- Shoes stand toe down on this board in a tilting cradle.
- Datum: the cradle's pivot axis; distances to the rear and down, mm, with the flap shut.
- It spans two moulded end brackets, whose inner faces are 479 apart. Each has a closed seat round the board's end, 8 deep, with a 2.4 wall, moulded to suit the board. The board goes in before the second bracket is screwed on.
- The front panel's inner face is 6 before the pivot, and its lower edge 96.5 below. Board and seats must not hang below that edge.
- Shoe toes rest 84.5 below the pivot. They must not drop through at the front, nor anywhere up to 175 behind the pivot.
- Load: 5 kg of shoes, spread along it.
- Damp soles now and then.
- 40,000 a year, at low cost.

Sag decides the thickness. Between toe level and the front's lower edge there are 12 mm, and the seat wall takes 2.4 of them. A 9 mm board fits. Taking the modulus of MDF as 3,000 MPa, 50 N spread over 478 mm bends it by about 2 mm; a 6 mm board would sag (9/6)³ = 3.4 times as much.

That is the sag at first. Under shoes left standing, MDF creeps to about 3.25 times as much, even in a dry room: 2.2 × 3.25 = 7 mm, where the board has only 3 mm above the front's lower edge. An MDF board would end up hanging about 4 mm too low. So the board is 9 mm birch plywood, with the face grain along the length: at 8,000 MPa and 1.8 times for creep, it sags 2.2 × 3,000/8,000 × 1.8 = 1.5 mm. In 6 mm plywood it would let the toes down by 1.5 × 3.4 = 5 mm.

The width is 180 mm. Centred 87.5 mm behind the pivot, the board runs from 3.5 mm behind the front panel to 177.5 mm behind the pivot, so no toe slips past.

Its length is 478 mm, 1 mm under the space between the brackets, which allows for sawing error. It has no holes or notches, as the closed seats hold it on all four sides. It is cut on the panel saw and painted against damp.

The model, in CadQuery:

```python
"""Toe board. The origin is its centre, 87.5 behind the pivot axis and 89 below it; x runs to the rear, y up, z along the board."""

import cadquery as cq

WIDTH = 1070
BOARD = 15
UPRIGHT_T = 30
INNER = WIDTH / 2 - BOARD
BAY_W = INNER - UPRIGHT_T / 2
COLLAR_T = 1.5
END_PLAY = 0.5
WALL = 3
RIB_H = 8
FAN_T = WALL + RIB_H
CRADLE_W = BAY_W - 2 * (COLLAR_T + END_PLAY + FAN_T)
TOE_W = 180
TOE_T = 9  # birch plywood, face grain along z
SAWN_PLAY = 1
SLAT_L = CRADLE_W - SAWN_PLAY

result = cq.Workplane("XY").box(TOE_W, TOE_T, SLAT_L)
```
